- Half of a clamp that ties a landing leg to a crossbar on a spraying drone. A second half closes it from the opposite side.
- Datum: where the two tube axes cross; x along the crossbar, y up, z = 0 the plane of both axes. This half lies at negative z.
- Crossbar: 16 mm tube coming from −x, ending 12 mm short of the leg's axis, with a 3.2 mm cross hole at x = −36.
- Leg: 20 mm tube along y, its top leaning 5.7° toward the crossbar.
- Screws for plastics, 2.9 mm, arrive from the other half at (−15, 14), (−13, −14) and (−36, 0). Their tips reach z = −8, −8 and −13.5.
- Load: about 50 N along the crossbar in a hard landing.
- Must fit all four corners of the gear. Wet with farm chemicals.
- 80,000 a year.

The load is small, but the part has to grip two crossing tubes without welding them. A moulding in PA6-GF30 does that, and the screws cut their own threads in it.

Each tube lies in a half shell with a 3 mm wall, joined by a 3 mm web. The shell stops 0.2 mm short of the axis plane, so the screws close on the tubes before the halves meet.

Three 7 mm bosses have 2.2 mm pilot holes. They run 1 mm past the screw tips: 9 mm deep beside the leg and 14.5 mm under the crossbar. The third screw passes through the bar, so the bar can't slide or turn even if the grip relaxes.

The leg's groove is turned 5.7° in the plane of the axes. Turned about the vertical, the same piece fits the left and right legs. Everything opens along z, so the mould needs no slides.

The part in CadQuery (millimetres):

```python
"""Tee body."""

import math
import cadquery as cq

SKID_D = 20
SKID_SPLAY = 0.1
BAR_D = 16
TEE_SCREWS = [(-15, 14), (-13, -14), (-36, 0)]


def boss(d, z0, z1, at=(0, 0), draft=1.0):
    """A round boss or core pin, d across at z0, that narrows toward z1."""
    h = abs(z1 - z0)
    return cq.Solid.makeCone(
        d / 2,
        d / 2 - h * math.tan(math.radians(draft)),
        h,
        cq.Vector(*at, z0),
        cq.Vector(0, 0, z1 - z0),
    )


SPLAY = math.degrees(math.asin(SKID_SPLAY))
up = -1
hole = 2.2
seats = (9, 9, 14.5)

base = cq.Workplane("XY").workplane(offset=up * 0.2)

skid_shell = (
    base.rect(40, 46)
    .extrude(up * 19.8, taper=1)
    .intersect(cq.Workplane("XZ").circle((SKID_D + 6) / 2).extrude(25, both=True))
    .rotate((0, 0, 0), (0, 0, 1), SPLAY)
)
bar_shell = (
    base.rect(88, 40)
    .extrude(up * 19.8, taper=1)
    .intersect(cq.Workplane("YZ").circle((BAR_D + 6) / 2).extrude(-50))
)
web = (
    base.polyline([(-32, -9), (-11, -22), (-5, -22), (-7, 21), (-14, 21), (-32, 9)])
    .close()
    .extrude(up * 3, taper=1)
)

tee = skid_shell.union(bar_shell).union(web)
for p, h in zip(TEE_SCREWS, seats):
    tee = tee.union(boss(7, up * 0.2, up * h, p))

skid = (
    cq.Workplane("XZ")
    .circle(SKID_D / 2)
    .extrude(30, both=True)
    .rotate((0, 0, 0), (0, 0, 1), SPLAY)
)
bar = cq.Workplane("YZ").circle(BAR_D / 2).extrude(-50)
tee = tee.cut(skid).cut(bar)
for p in TEE_SCREWS:
    tee = tee.cut(boss(hole, 0, up * 20, p, -0.6))

result = tee
```
